Inside a tabletop stove, LPG at 2.8 kPa and about 250 g/h has to travel from a connector on the back wall to the valve at the front. The valve's inlet faces sideways: a recess 16.4 mm wide and 3.5 mm deep with a 12 x 2 mm O-ring at its bottom, closed by a 2.5 mm clamping plate with a 12.4 mm hole. From the centre of that inlet face, the connector's socket opens toward the front, 52 mm to the side and 307.7 mm back, at the same height. The socket is 12.4 mm wide and 14 mm deep, with a second 12 x 2 mm O-ring in its first 2.8 mm, which are widened to 15 mm and closed by the back wall, 1 mm thick with a 13 mm hole. Both joints must stay tight although the body between them is thin welded sheet that varies by a few millimetres.

Sheet metal will not hold 308 mm exactly, so only one end is fixed. At the valve a collar, 16 mm across and 2 mm thick, fills the recess down to the O-ring and leaves it 1.5 mm of room, a 25 % squeeze set by machined depth and not by screw torque.

The other end is plain and slides in the socket. It goes in 10 of the 14 mm and seals on its side, so the length may be out by 4 mm either way. A 0.5 mm chamfer leads it through the O-ring.

The tube is S235 steel, 12 x 1.2 mm. Its 9.6 mm bore carries the gas at under 0.5 m/s, so pressure loss is no concern.

One right-angle bend of 30 mm radius, two and a half diameters, joins the legs and leaves 22 mm straight at the valve for the clamping plate. The tube is zinc plated, and the collar is upset once the plate is on.

The part in FreeCAD (millimetres):

```python
"""Pipe. The clamping plate draws its upset collar against an O-ring in the valve; its plain end slides in the connector.

The centre of the valve's inlet face lies at (PAD_X, PIPE_Y, 0), which is (24, -137.2, 0); x runs sideways to the connector, y to the back.
"""

import math

import FreeCAD as App
import Part
from FreeCAD import Vector

REAR_Y = 171
SHEET = 0.5
LEAN, KNOB_Y = 30, -196.5
KNOB_RECESS = 2.5
BRACKET_T = 1.5
BRACKET_H = 19
COVER_H = 8
BASE_Z = COVER_H + BRACKET_T
FACE_DEPTH = KNOB_RECESS + SHEET + BRACKET_H + BASE_Z
INLET_Z = -37
PAD_X = 24
PIPE_Y = KNOB_Y + (FACE_DEPTH - INLET_Z) * math.cos(math.radians(LEAN))
PIPE_D, PIPE_WALL, PIPE_X, PIPE_R, PIPE_OUT, PIPE_COLLAR = 12, 1.2, 76, 30, 10, (16, 2)
BACK_Y = REAR_Y - SHEET


def bent_rod(start, radius):
    bend_x = PIPE_X - PIPE_R
    bend_y = PIPE_Y + PIPE_R
    inlet = Part.makeCylinder(radius, bend_x - start, Vector(start, PIPE_Y, 0), Vector(1, 0, 0))
    disc = Part.Face(Part.Wire(Part.makeCircle(radius, Vector(bend_x, PIPE_Y, 0), Vector(1, 0, 0))))
    elbow = disc.revolve(Vector(bend_x, bend_y, 0), Vector(0, 0, 1), 90)
    outlet = Part.makeCylinder(
        radius, BACK_Y + PIPE_OUT - bend_y, Vector(PIPE_X, bend_y, 0), Vector(0, 1, 0)
    )
    # the plain end's rim
    rim = [e for e in outlet.Edges if abs(e.CenterOfMass.y - (BACK_Y + PIPE_OUT)) < 0.001]
    if radius == PIPE_D / 2:
        outlet = outlet.makeChamfer(0.5, rim)
    return inlet.multiFuse([elbow, outlet])


start = PAD_X - PIPE_COLLAR[1]
collar = Part.makeCylinder(
    PIPE_COLLAR[0] / 2, PIPE_COLLAR[1], Vector(start, PIPE_Y, 0), Vector(1, 0, 0)
)
bore = bent_rod(start, PIPE_D / 2 - PIPE_WALL)

result = bent_rod(start, PIPE_D / 2).fuse(collar).cut(bore).removeSplitter()
Part.show(result)
```
